- Hand-turned ring that draws a plug onto its receptacle, locks it and shows that it is locked.
- Datum: rear face of a thrust washer, 41.6 mm across, which the ring pushes forward.
- Receptacle: three 3 mm studs at 120°, 44.8 mm over the tips, on a 41.7 mm barrel. Locked, their axes lie 11.4 mm ahead of the datum.
- Plug shell: 41.7 mm flange ahead of the datum, 38.7 mm barrel through it; the nose ends 20.3 mm ahead.
- Retaining ring: front face 2.2 mm behind the datum, 40.9 mm across, 1 mm thick.
- Spring load through the washer: 132 N locked, 160 N at most.
- At least 3 mm of draw in at most 120° of turn; 5 N m at most.
- Room: 55 mm across.
- 100 matings, greased, outdoors; 50,000 a year.

Three studs set three grooves. I die cast the ring in A380 aluminium with its 120 grip ribs and three entry slots, then machine the bores, grooves and holes.

Each groove is 3.4 mm wide and lies in a plane tilted 8°, so a T-slot cutter can mill it in one arc. It moves the ring about 3.8 mm in 100° of turn, of which 0.55 mm stays in the spring. It ends in a level land, where the stud bears square under the full 160 N. From there the stud drops 0.3 mm into a 4 mm hole through the skirt, which serves as detent, end stop and sight hole.

The 42 mm bore guides on the flange and lets the studs bear 1.4 mm deep. An inward lip, 2.2 mm thick with a 39 mm bore, runs between washer and retaining ring, and a recess behind it takes the latter. With friction of 0.15, locking needs about 1.5 N m.

The model, in FreeCAD:

```python
"""Coupling ring. Each right-hand ramp lies in a tilted plane, and eases off into a level land on which the stud bears square.

Z is 0 at the ring's mouth and rises toward its back; the brief's datum, the thrust washer's rear face, lies at z = 19.3."""

import FreeCAD as App
import Part
from FreeCAD import Vector
from math import cos, radians, sin, tan

DRAFT, CAST_R, BREAK = 1, 0.5, 0.3
SLOPE = tan(radians(DRAFT))
LEAD_IN = 0.5
RING_D, RING_H, SKIRT_D, SKIRT_H = 49.5, 24, 47.6, 11
RIBS, RIB_H = 120, 0.3
RECESS_D, RECESS_Z = 43.5, 21.5
HOLE_D, HOLE_Z = 4, 8.4
RING_BORE, RING_LIP_BORE, RING_LIP_Z = 42, 39, 19.3
STATIONS, LOCK_ANGLE, ENTRY_D, ENTRY_W, ENTRY_H = 3, 100, 45.4, 4.6, 6
RAMP_TILT, RAMP_Z, RAMP_D, RAMP_W, RAMP_CUTTER = 8, 6.3, 45.6, 3.4, 10
LAND_FROM, LAND_TO, DETENT = -15, -5, 0.3  # the level land before each hole, in degrees, and the drop from it
LAND_Z = HOLE_Z - HOLE_D / 2 + DETENT + RAMP_W / 2
RAMP_SPAN = LOCK_ANGLE + LAND_FROM
RAMP_MID = RAMP_SPAN / 2 - LOCK_ANGLE


def polar(radius, angle, z=0):
    """The point at a radius and an angle in degrees"""
    return Vector(radius * cos(radians(angle)), radius * sin(radians(angle)), z)


def turned(tool, angle):
    """A tool turned about the ring's axis"""
    return tool.rotated(Vector(0, 0, 0), Vector(0, 0, 1), angle)


def revolved(points):
    """The solid that a closed outline of (radius, z) points sweeps about the ring's axis"""
    outline = Part.makePolygon([Vector(r, 0, z) for r, z in points + points[:1]])
    return Part.Face(outline).revolve(Vector(0, 0, 0), Vector(0, 0, 1), 360)


def make_ribs():
    """The band of round grip ribs, drafted toward the back."""
    wires = []
    for z in (SKIRT_H, RING_H):
        crest = RING_D / 2 - (z - SKIRT_H) * SLOPE
        arcs = []
        for k in range(RIBS):
            rib = [polar(crest - abs(side) * RIB_H, (2 * k + side) * 180 / RIBS, z) for side in (-1, 0, 1)]
            arcs.append(Part.Arc(*rib).toShape())
        wires.append(Part.Wire(arcs))
    return Part.makeLoft(wires, True, True)


def make_entry():
    """The slot that lets a stud into its groove"""
    inner, outer, side = ENTRY_D / 2 - 4, ENTRY_D / 2, ENTRY_W / 2
    inset = ENTRY_H * SLOPE
    # a wedge narrows along y, so it is stood up to narrow along z
    entry = Part.makeWedge(
        inner, 0, -side, -side + inset, inner + inset,
        outer, ENTRY_H, side, side - inset, outer - inset,
    ).rotated(Vector(0, 0, 0), Vector(1, 0, 0), 90)
    corners = [e for e in entry.Edges
               if e.CenterOfMass.x > outer - 1 and abs(e.CenterOfMass.z - ENTRY_H / 2) < 0.01]
    return entry.makeFillet(CAST_R, corners)


def make_ring_body():
    """Ribs, skirt, bores and entry slots."""
    top = RING_D / 2 - (RING_H - SKIRT_H) * SLOPE - RIB_H - 0.1
    bore, lip, recess = RING_BORE / 2, RING_LIP_BORE / 2, RECESS_D / 2
    ribs, entry = make_ribs(), make_entry()
    skirt = revolved([(0, 0), (SKIRT_D / 2 - BREAK, 0), (SKIRT_D / 2, BREAK),
                      (SKIRT_D / 2 + SKIRT_H * SLOPE, SKIRT_H), (0, SKIRT_H)])
    hollow = revolved([(0, 0), (bore + LEAD_IN, 0), (bore, LEAD_IN),
                       (bore, RING_LIP_Z), (lip, RING_LIP_Z),
                       (lip, RECESS_Z), (recess, RECESS_Z),
                       (recess + 0.1, RING_H - 0.2), (recess + BREAK, RING_H), (0, RING_H)])
    recess_edge = [e for e in hollow.Edges
                   if isinstance(e.Curve, Part.Circle) and abs(e.Curve.Radius - recess) < 0.001]
    hollow = hollow.makeFillet(CAST_R, recess_edge)
    # the seam goes into an entry slot, so that it does not split the lead-in
    hollow = turned(hollow, -LOCK_ANGLE)
    # chamfer over the ribs' ends
    chamfer = revolved([(top, RING_H), (top + 1, RING_H - 1), (top + 1, RING_H)])
    ring = ribs.fuse(skirt).cut(hollow).cut(chamfer)
    for k in range(STATIONS):
        ring = ring.cut(turned(entry, k * 360 / STATIONS - LOCK_ANGLE))
    return ring


def make_groove(placement, start, end):
    """A stretch of a bayonet groove, between two angles in a plane"""
    outer, inner, mid = RAMP_D / 2, RAMP_D / 2 - RAMP_CUTTER, (start + end) / 2
    centre, cutter_r, z = (outer + inner) / 2, RAMP_CUTTER / 2, -RAMP_W / 2
    end_tip = polar(centre, end, z) + polar(cutter_r, end + 90)
    start_tip = polar(centre, start, z) + polar(cutter_r, start - 90)
    outline = Part.Wire([
        Part.Arc(polar(outer, start, z), polar(outer, mid, z), polar(outer, end, z)).toShape(),
        Part.Arc(polar(outer, end, z), end_tip, polar(inner, end, z)).toShape(),
        Part.Arc(polar(inner, end, z), polar(inner, mid, z), polar(inner, start, z)).toShape(),
        Part.Arc(polar(inner, start, z), start_tip, polar(outer, start, z)).toShape(),
    ])
    groove = Part.Face(outline).extrude(Vector(0, 0, RAMP_W))
    groove.Placement = placement
    return groove


ramp = make_groove(App.Placement(Vector(0, 0, RAMP_Z), App.Rotation(Vector(1, 0, 0), RAMP_TILT)),
                   -RAMP_SPAN / 2, RAMP_SPAN / 2)
ring = make_ring_body()
land = make_groove(App.Placement(Vector(0, 0, LAND_Z), App.Rotation()), LAND_FROM, LAND_TO)
# Each stud drops off its land into a hole that is its detent, end stop and sight hole
hole = Part.makeCylinder(HOLE_D / 2, 6, Vector(RAMP_D / 2 - 3, 0, HOLE_Z), Vector(1, 0, 0))

for tool, first in ((ramp, RAMP_MID), (land, 0), (hole, 0)):
    for k in range(STATIONS):
        ring = ring.cut(turned(tool, first + k * 360 / STATIONS))

result = ring.removeSplitter()
Part.show(result)
```
